- Upper half of a toy scorpion's left pincer, which is also the leg of its walker form.
- Datum: a point on the seam; (outward, forward) in mm, heights up from the seam.
- Lower half: Ø2.0 pegs, 2.6 mm long, at (-10.6, 2.6) and (2.2, -12).
- Hip plate, 2.0 mm thick, centred on the seam; pins rise through it at (-7.2, -19.6) and (0.2, -22), Ø2.6 up to 1.0 and Ø2.0 from there to 3.6.
- Heel: Ø2.8 upright bar at (-21, 6.1), snapped on from the inward side, at 160° from outward; its arm passes 3.8 up.
- Toe: Ø2.6 pin at (3.2, 7.4), reaching down to 4.8; its arm passes 5.7 up.
- Walker's foot: Ø3.8 bar lying along the seam's normal at (-4.3, 13.2), pushed in from the front; carries 0.9 N.
- Heel and toe are turned by hand and stay put.
- 200,000 a year.

Low where the claws pass and high elsewhere: the shell is 3.6 mm tall at the heel, 5.5 mm at the toe, and rises to a crowned hump of about 9.3 mm. It is moulded in ABS with 1.6 mm walls and parts at the seam, where the sockets for the lower half and the hip pins open.

The heel must snap on and then turn stiffly. A plain eye in the solid edge would hardly open, so a 0.9 mm slit leaves an open ring of Ø4.6 on a 1.4 mm stem, and its two jaws spring.

The toe's pin drops into a shallow socket, 1.1 mm deep, with three ribs that give the friction. The foot's bar gets a clip whose jaws close by 0.1 mm a side.

The lower half's pegs and the hip pins enter closed sockets that clear them and grip on three thin ribs, 0.05 mm tight. That holds the halves together without a screw. Three 2.1 mm vents and a keyhole break up the hump.

The model, in CadQuery:

```python
"""Left vent shell. Drawn as the right one, with X outward, and mirrored at the end: in the result outward is -X."""

import math
import cadquery as cq

WALL = 1.6
RIB = 1.2
DRAFT = 1.0
FINE_DRAFT = 0.6
LEAD = 0.3  # chamfer on pins and sockets
GRIP = 0.09  # on the diameter, in springy clips
PRESS = 0.05  # on the diameter, at the three ribs of a closed socket
SOCKET_GAP, SOCKET_SIDES, RIB_START = 0.05, 12, 0.8  # round the pin between the ribs; they reach their height this far in
CRUSH_LAND, WEAR_LAND = 0.1, 0.5  # a rib's crest: for a fit that is pressed once, and for one that turns or is refitted
BARB, SHORT_BARB, SLIT = 0.15, 0.1, 0.9  # how far each jaw of a clip closes, and each short jaw; a slit that frees a jaw
FLARE = 20
DOWEL_D = 2.0
SEAT_L = 3.0
HIP_T = 2.0
HEEL_ZONE = [(-23.4, 7.6, 0.5), (-23.4, -6.5, 1), (-20.9, -11, 1), (-20.9, -13.7, 1), (-16.9, -18, 1), (-10, -16), (-10, 11), (-14.8, 14, 1), (-19.8, 12.6, 1)]
ANKLE_ZONE = [(-15.2, 13.8, 0.6), (-15.2, -14), (4, -14), (4, 4), (0.4, 11.2), (-7.4, 12.1)]
TOE_LUG = [(-4, 11), (-4, -4), (5, -4), (6.4, 1.9), (10.4, 3.4, 3.4), (10, 10.8, 3.6)]
ANKLE_BAND = [(7.7, -4.8), (8.1, -4.4), (8.1, 0.3, 1)]
HUMP = [(-16.4, -17.5, 1), (-3.6, -25.2, 2), (7.7, -25.2, 3.5), *ANKLE_BAND, (5, 1.4), (2.2, 3.5, 2), (-5.5, 4.4, 1), (-15.6, -4, 1), (-15.6, -11, 3)]
HEEL_ZONE_H, ANKLE_H, HUMP_H, SHIN_H, HUMP_CHAMFER = 3.6, 5.5, 9.4, 7.4, 1.8
HUMP_CROWN_AT, HUMP_CROWN_R = 2.0, 44.0
KNEE_TAB, KNEE_TAB_H = [(3.6, -28, 0.8), (7.2, -28, 0.8), (7.4, -23), (3.4, -24)], 2.6
ANKLE_PAD, ANKLE_PAD_H = [(-6.4, 2), (-6.4, 9.8, 1.2), (-3.7, 9.6, 1), (-3.4, 5.6), (-1, 2)], 6.5
SHIN_SCOOP, SHIN_SCOOP_H = [(7, -17.4), (9, -17.4), (9, -10), (7.8, -10), (7, -15.4)], 2.4
SOLE_CLIP_AT, SOLE_BAR_D, SOLE_MOUTH, SOLE_JAW_T, SOLE_JAW_L = (-4.3, 13.2), 3.8, 83, 1.0, 2.0
SOLE_SOCKET, SOLE_SOCKET_H = [(-13.4, 9), (-13.4, 16), (-8.6, 16), (-8.6, 9)], 2.8
VENTS, VENT_W = [((-6.8, -2.7), (-1.6, -6.6)), ((-8, -7.6), (-2.5, -11.8)), ((-9.1, -12.5), (-3.6, -16.7))], 2.1
KEYHOLE_AT, KEYHOLE_D, KEYHOLE_RING_D, KEY_W = (0.9, -0.2), 2.8, 5.2, 1.1
SHELL_DOWELS, HIP_PINS, HIP_PIN_D = [(-10.6, 2.6), (2.2, -12)], [(-7.2, -19.6), (0.2, -22)], 2.6
HEEL_AT = (-21, 6.1)
HEEL_MOUTH = 160
HEEL_PIN_D = 2.8
HEEL_RING_D, HEEL_RING_ROOT = 4.6, 1.4  # under the heel's eye
TOE_AT = (3.2, 7.4)
TOE_PIN_D = 2.6


def slope(degrees):
    return math.tan(math.radians(degrees))


def polar(r, degrees, about=(0, 0)):
    return (about[0] + r * math.cos(math.radians(degrees)), about[1] + r * math.sin(math.radians(degrees)))


def bearing(a, b):
    return math.degrees(math.atan2(b[1] - a[1], b[0] - a[0]))


def strip(a, b, width, r=0):
    """The outline of a band from a to b."""
    turn = bearing(a, b)
    return [(*polar(width / 2, turn + off, end), r) for end, off in ((a, -90), (b, -90), (b, 90), (a, 90))]


def slot(a, b, width):
    turn = bearing(a, b)
    return strip(polar(-width / 2, turn, a), polar(width / 2, turn, b), width, width / 2)


def outline(corners, z=0.0, inset=0.0):
    """The wire of an outline with rounded corners, set in by inset, at height z."""
    points = [cq.Vector(c[0], c[1], z) for c in corners]
    count = len(points)
    hand = math.copysign(1, sum(points[k - 1].cross(points[k]).z for k in range(count)))
    ways = [(points[(k + 1) % count] - points[k]).normalized() for k in range(count)]
    inward = [cq.Vector(-w.y, w.x, 0) * hand for w in ways]
    turns = [math.atan2(ways[k - 1].cross(ways[k]).z, ways[k - 1].dot(ways[k])) * hand for k in range(count)]
    points = [p + (inward[k - 1] + inward[k]) * (inset / (1 + math.cos(turns[k]))) for k, p in enumerate(points)]
    radii = [max(c[2] - math.copysign(1, t) * inset, 0.15) if len(c) > 2 and c[2] else 0 for c, t in zip(corners, turns)]
    reach = [r * math.tan(abs(t) / 2) for r, t in zip(radii, turns)]
    for k in range(count):
        room, wanted = (points[k] - points[k - 1]).Length, reach[k - 1] + reach[k]
        if wanted > room + 1e-6:
            reach[k - 1], reach[k] = (0.9 * room * v / wanted for v in (reach[k - 1], reach[k]))
    edges = []
    for k, p in enumerate(points):
        start, end = p - ways[k - 1] * reach[k], p + ways[k] * reach[k]
        if reach[k]:
            edges.append(cq.Edge.makeTangentArc(start, ways[k - 1], end))
        onward = points[(k + 1) % count] - ways[k] * reach[(k + 1) % count]
        if (onward - end).Length > 1e-5:
            edges.append(cq.Edge.makeLine(end, onward))
    return cq.Wire.assembleEdges(edges)


def tiers(corners, levels):
    """One outline taken through levels (z, inset): drafted walls and chamfers."""
    return cq.Workplane(obj=cq.Solid.makeLoft([outline(corners, z, inset) for z, inset in levels], True))


def pad(corners, z0, z1, draft=DRAFT, inset=0.0):
    """An extrusion that narrows from z0 to z1."""
    if draft:
        return tiers(corners, [(z0, inset), (z1, inset + abs(z1 - z0) * slope(draft))])
    return cq.Workplane(obj=cq.Solid.extrudeLinear(outline(corners, z0, inset), [], cq.Vector(0, 0, z1 - z0)))


def lobe(corners, height, edge, wall=0.0):
    """A drafted block on the seam with a chamfered top; with wall, the room inside it."""
    knee, lean = height - edge - 0.4 * wall, slope(DRAFT)
    foot = -1 if wall else 0
    return tiers(corners, [(foot, wall + foot * lean), (knee, wall + knee * lean), (height - wall, edge + 0.4 * wall + height * lean)])


def turned(at, profile):
    """A revolve of the outline (r, z) about the vertical through at."""
    return cq.Workplane("XZ", origin=(at[0], at[1], 0)).polyline(profile).close().revolve(360, (0, 0, 0), (0, 1, 0))


def peg(at, d, z0, z1, draft=0.0, lead=0.0):
    """A round post rooted at z0, d across at its end z1."""
    root = d / 2 + abs(z1 - z0) * slope(draft)
    end = [(d / 2, z1 - math.copysign(lead, z1 - z0)), (d / 2 - lead, z1)] if lead else [(d / 2, z1)]
    return turned(at, [(0, z0), (root, z0), *end, (0, z1)])


def ribbed_socket(body, at, d, z0, z1, lead=LEAD, land=CRUSH_LAND, start=RIB_START, ribs=3):
    """Cuts a socket that clears a pin of diameter d and grips it on thin ribs, which rise from its mouth."""
    crest, inward = (d - PRESS) / 2, math.copysign(1, z1 - z0)
    step = 360 / SOCKET_SIDES
    sections = []
    for z in (z0, z1):
        flat = d / 2 + SOCKET_GAP + abs(z1 - z) * slope(FINE_DRAFT)
        foot = land / 2 + 0.75 * (flat - crest)
        points = []
        for rib in range(ribs):
            turn = rib * 360 / ribs
            for x, y in ((flat, -foot), (crest, -land / 2), (crest, land / 2), (flat, foot)):
                points.append(polar(y, turn + 90, polar(x, turn, at)))
            for k in range(SOCKET_SIDES // ribs):
                points.append(polar(flat / math.cos(math.radians(step / 2)), turn + (k + 0.5) * step, at))
        sections.append(cq.Wire.makePolygon([cq.Vector(x, y, z) for x, y in points], close=True))
    socket = cq.Workplane(obj=cq.Solid.makeLoft(sections, True))
    mouth = [(0, z0), (d / 2 + lead, z0), (d / 2 + 0.02, z0 + inward * lead), (crest - 0.01, z0 + inward * start), (0, z0 + inward * start)]
    return body.cut(socket).cut(turned(at, mouth))


def clip(body, at, bar_d, toward, z0, z1, reach=5.0, barb=BARB, draft=0.0, flare=FLARE):
    """Cuts a tight eye for a bar, with a flared mouth that snaps over it."""
    throat, waist = bar_d / 2 - barb, math.sqrt(bar_d * barb - barb * barb) + 0.3
    half = [(0, throat), (waist, throat), (reach, throat + (reach - waist) * slope(flare))]
    mouth = [polar(y, toward + 90, polar(x, toward, at)) for x, y in half + [(x, -y) for x, y in reversed(half)]]
    return body.cut(pad(mouth, z0, z1, -draft)).cut(peg(at, bar_d - GRIP, z1, z0, draft))


def hump(wall):
    """The vented armour of the upper shell, crowned from side to side."""
    crown = (
        cq.Workplane("XZ", origin=(HUMP_CROWN_AT, 0, HUMP_H - 0.1 - HUMP_CROWN_R))
        .circle(HUMP_CROWN_R - wall)
        .extrude(40, both=True)
    )
    return lobe(HUMP, HUMP_H, HUMP_CHAMFER, wall).intersect(crown)


def shell_skin(wall=0.0):
    return (
        lobe(HEEL_ZONE, HEEL_ZONE_H, 0.5 + 0.6 * wall, wall)
        .union(lobe(ANKLE_ZONE, ANKLE_H, 0.5 + 0.6 * wall, wall))
        .union(lobe(TOE_LUG, ANKLE_H, 0.7 + 0.6 * wall, wall))
        .union(hump(wall))
    )


HIP_GAP = strip((-13.4, -19.2), (3.8, -25.4), 8)


def heel_relief():
    """The slit round the heel's clip. It leaves a thin open ring on one stem, whose two jaws spring."""
    return (
        pad(slot(HEEL_AT, polar(4, HEEL_MOUTH, HEEL_AT), HEEL_RING_D + 2 * SLIT), 0, HEEL_ZONE_H, -FINE_DRAFT)
        .cut(peg(HEEL_AT, HEEL_RING_D - 0.08, 0, HEEL_ZONE_H, FINE_DRAFT))
        .cut(pad(strip(HEEL_AT, polar(-HEEL_RING_D, HEEL_MOUTH, HEEL_AT), HEEL_RING_ROOT), 0, HEEL_ZONE_H, FINE_DRAFT))
    )


def leg_shell():
    """What both shells of a pincer share: skin, sockets, pivots and bosses."""
    room = (
        shell_skin(WALL)
        .union(pad(SOLE_SOCKET, -1, SOLE_SOCKET_H))
        .union(pad(HIP_GAP, -1, HIP_T / 2 + 0.05, 0))
        .cut(peg(HEEL_AT, HEEL_RING_D + 2 * (SLIT + RIB), ANKLE_H, 0, DRAFT))
        .cut(peg(TOE_AT, TOE_PIN_D + 2 * RIB, ANKLE_H, ANKLE_H - WALL - 0.8, DRAFT))
        .cut(peg(SOLE_CLIP_AT, SOLE_BAR_D + 2 * RIB, SHIN_H, 0, DRAFT))
    )
    for at in SHELL_DOWELS:
        room = room.cut(peg(at, DOWEL_D + 2.2, HUMP_H, 0, FINE_DRAFT))
    for at in HIP_PINS:
        room = room.cut(peg(at, HIP_PIN_D + 1.6, HUMP_H, HIP_T / 2 + 0.05, FINE_DRAFT))

    sole_jaws = strip(*(polar(r, SOLE_MOUTH, SOLE_CLIP_AT) for r in (-2.6, SOLE_JAW_L)), SOLE_BAR_D + 2 * SOLE_JAW_T)
    shell = (
        shell_skin()
        .union(tiers(KNEE_TAB, [(0, 0), (KNEE_TAB_H - 0.5, 0.05), (KNEE_TAB_H, 0.5)]))
        .union(pad(sole_jaws, 0, HEEL_ZONE_H, FINE_DRAFT))
        .union(lobe(ANKLE_PAD, ANKLE_PAD_H, 0.6))
        .cut(room)
        .cut(pad(SHIN_SCOOP, 0, SHIN_SCOOP_H))
    )
    # in the walker this clip stands on the foot plate's bar
    shell = clip(shell, SOLE_CLIP_AT, SOLE_BAR_D, SOLE_MOUTH, 0, SHIN_H + 1, 3, SHORT_BARB, FINE_DRAFT)
    shell = shell.cut(heel_relief())
    shell = clip(shell, HEEL_AT, HEEL_PIN_D, HEEL_MOUTH, 0, HEEL_ZONE_H, 3, draft=FINE_DRAFT)
    return ribbed_socket(shell, TOE_AT, TOE_PIN_D, ANKLE_H, ANKLE_H - 1.1, 0.14, WEAR_LAND, 0.25)


def make_right_vent_shell():
    shell = (
        leg_shell()
        .union(peg(KEYHOLE_AT, KEYHOLE_RING_D, HUMP_H - 1.4, HUMP_H + 0.4, DRAFT, 0.2))
        .cut(peg(KEYHOLE_AT, KEYHOLE_D, HUMP_H + 0.4, ANKLE_H, FINE_DRAFT))
        .cut(pad(slot(KEYHOLE_AT, polar(KEYHOLE_D / 2, 90, KEYHOLE_AT), KEY_W), HUMP_H + 0.4, HUMP_H - 1.2))
    )
    for a, b in VENTS:
        shell = shell.cut(pad(slot(a, b, VENT_W), HUMP_H, ANKLE_H - 1, inset=-0.05))
    for at in SHELL_DOWELS:
        shell = ribbed_socket(shell, at, DOWEL_D, 0, SEAT_L)
    for at in HIP_PINS:
        shell = ribbed_socket(shell, at, DOWEL_D, HIP_T / 2 + 0.05, HIP_T / 2 + SEAT_L, 0.2)
    return shell


result = make_right_vent_shell().mirror("YZ")
```
